Each arm of a spraying drone folds sideways about an upright pivot. Design its pin; 8,000 are needed a year.

Heights run from the pivot's middle.

- A plastic fork has two ears with 6 mm reamed holes. Their outer faces lie at ±34.7 mm.
- Between them turns a knuckle with two plain bushes, 6 mm bore and 8 mm long with their flanges, which end at ±30 mm. The ears stand about 0.1 mm clear of them until drawn in.
- The upper hole opens into a well 12 mm wide and 9.3 mm deep. Below the lower ear there is free room.
- The ears must be pinched on the flanges with about 1 kN, so that friction holds a folded arm. The setting must last.
- Worst load: 1.6 kN across the pin, shared by the bushes, when a folded arm is pushed against its stop.
- Wet with spray and rinsed daily.

The pin has to carry a cross load and also act as the bolt that pinches the ears. A headed pin with a smaller thread does both. At 8,000 a year it is cold headed from 304 wire with a rolled thread, and passivated against the spray.

The shank is 5.95 mm, a running fit in the 6 mm bushes. With 800 N at each bush it sees 29 MPa of shear. Because the flanges touch the ears, the bending arm stays short: 6.35 mm from the middle of a bush to the middle of its ear. Even so, bending governs, with 5.1 N m and 246 MPa, and the pinch of 1 kN adds 36 MPa of tension. Soft 304 yields at about 205 MPa and would bend, so the pin is ordered to strength class A2-70, whose 450 MPa leaves a factor of 1.6 over the 282 MPa.

The shank is 68.4 mm long, 1 mm less than the distance over the ears. The shoulder therefore never reaches the washer, and the nut really pulls the ears in. The M5 thread is 9.5 mm long, for a washer and a locking nut that keeps the setting. The head, 11 mm wide and 3.5 high, lies in the well, so it is driven by a 4 mm hexagon socket.

The part in FreeCAD (millimetres):

```python
"""Hinge pin."""

import math
import FreeCAD as App
import Part
from FreeCAD import Vector

DRAFT = 0.6
PIVOT_Y = 33
EAR_Z = 29.8
EAR_T = 5.2
PIN_D, PIN_HEAD_D, PIN_HEAD_H, PIN_KEY, PIN_THREAD, PIN_THREAD_L = 5.95, 11, 3.5, 4, 5, 9.5
SHOULDER_LEAD_IN = 0.35  # at the shank's lower end
PIN_SEAT = EAR_Z + EAR_T - (PIVOT_Y - PIN_HEAD_D / 2) * math.tan(math.radians(DRAFT))
PIN_SHANK = 2 * PIN_SEAT - 1  # short, so that the nut draws the ears onto the bushes: 2 N m of friction keeps a folded arm in
HINGE_PIN = (PIN_D, PIN_SHANK, PIN_THREAD, PIN_THREAD_L, PIN_HEAD_D, PIN_HEAD_H, PIN_KEY)


def turned(profile):
    """A solid of revolution about z, from the corners (radius, z) of its half section."""
    points = [Vector(r, 0, z) for r, z in profile]
    face = Part.Face(Part.makePolygon(points + points[:1]))
    return face.revolve(Vector(0, 0, 0), Vector(0, 0, 1), 360)


def shoulder_bolt(d, shank, thread, thread_l, head_d, head_h, key):
    """A headed pin with a smaller thread and a hexagon socket; z = 0 is under its head."""
    bolt = turned([(0, -shank - thread_l), (thread / 2 - 0.5, -shank - thread_l), (thread / 2, 0.5 - shank - thread_l), (thread / 2, -shank),
                   (d / 2 - SHOULDER_LEAD_IN, -shank), (d / 2, SHOULDER_LEAD_IN - shank), (d / 2, 0), (head_d / 2, 0), (head_d / 2, head_h - 0.6), (head_d / 2 - 0.6, head_h), (0, head_h)])
    radius = key / 2 / math.cos(math.radians(30))
    corners = [Vector(radius * math.cos(math.radians(60 * i)), radius * math.sin(math.radians(60 * i)), head_h) for i in range(6)]
    socket = Part.Face(Part.makePolygon(corners + corners[:1])).extrude(Vector(0, 0, 1 - head_h))
    return bolt.cut(socket)


result = shoulder_bolt(*HINGE_PIN)
Part.show(result)
```
